Four drawers in each chest need a handle that one finger can lift and pull, so 800 a year.

It turns in two brass eyes on the drawer front. They are centred 60 apart, each 4 wide with a 5.4 bore, and their common axis stands 5.3 off the front. The eyes are slipped onto the handle before they are fixed to the drawer. After that it must not slide out sideways.

On the shallowest drawer the axis is 41 above the front's lower edge, and the handle must not hang below that edge. Carving starts 77 either side of the middle. At rest it should hang flat, clear of the lacquer. Someone tugging at a stuck drawer pulls with 50 N. It is used indoors, next to dark metal fittings.

A tug at the middle bends the handle most: 25 N at each eye, 30 mm away, gives 750 N·mm. In 5 mm wire that is 61 N/mm²; in 3 mm wire it would be 283, enough to bend annealed brass. The 5 mm wire turns freely in the 5.4 bore and hangs 2.8 mm clear of the front.

It is bent from C260 brass, which forms without cracking, and then blackened. The two ends point inward, 44 mm apart, so the eyes slip on from between them. The first bends start right outside the eyes and keep the handle from sliding out.

There is 74 mm between the legs for a finger. The handle reaches 32 mm below its axis, which leaves 9 mm on the shallowest front. The tightest inside radius is 5 mm, one wire thickness, with straights between all bends.

The model, in OpenSCAD:

```openscad
// Bail. Swings about x and hangs toward -y.

$fn = 96;

EASE = 1;
PULL_SPAN = 60;
WIRE = 5;
BAIL_TIP = 10;
BAIL_LEG = 10;
BAIL_R1 = 7.5;
BAIL_R2 = 12;
STRIP_W = 4;
BAIL_START = (PULL_SPAN + STRIP_W) / 2 - BAIL_TIP;  // the first bends stand against the eyes
BAIL_BAR = PULL_SPAN + STRIP_W + 2 * (BAIL_R1 - BAIL_R2);

eps = 0.01;

// Quarter bend about the origin, from +x to +y
module bend(r) {
    rotate_extrude(angle = 90)
        translate([r, 0])
            circle(d = WIRE);
}

// Straight end along +z, chamfered at its foot
module tip() {
    hull() {
        cylinder(h = BAIL_TIP + eps, d = WIRE - EASE);
        translate([0, 0, EASE / 2])
            cylinder(h = BAIL_TIP - EASE / 2 + eps, d = WIRE);
    }
}

module side() {
    translate([BAIL_START, 0, 0])
        rotate([0, 90, 0])
            tip();

    translate([BAIL_START + BAIL_TIP, -BAIL_R1, 0])
        bend(BAIL_R1);

    translate([BAIL_START + BAIL_TIP + BAIL_R1, -BAIL_R1 - BAIL_LEG - eps, 0])
        rotate([-90, 0, 0])
            cylinder(h = BAIL_LEG + 2 * eps, d = WIRE);

    translate([BAIL_BAR / 2, -BAIL_R1 - BAIL_LEG, 0])
        rotate([0, 0, -90])
            bend(BAIL_R2);
}

module bail() {
    union() {
        side();
        mirror([1, 0, 0]) side();

        translate([0, -BAIL_R1 - BAIL_LEG - BAIL_R2, 0])
            rotate([0, 90, 0])
                cylinder(h = BAIL_BAR + 2 * eps, d = WIRE, center = true);
    }
}

bail();
```
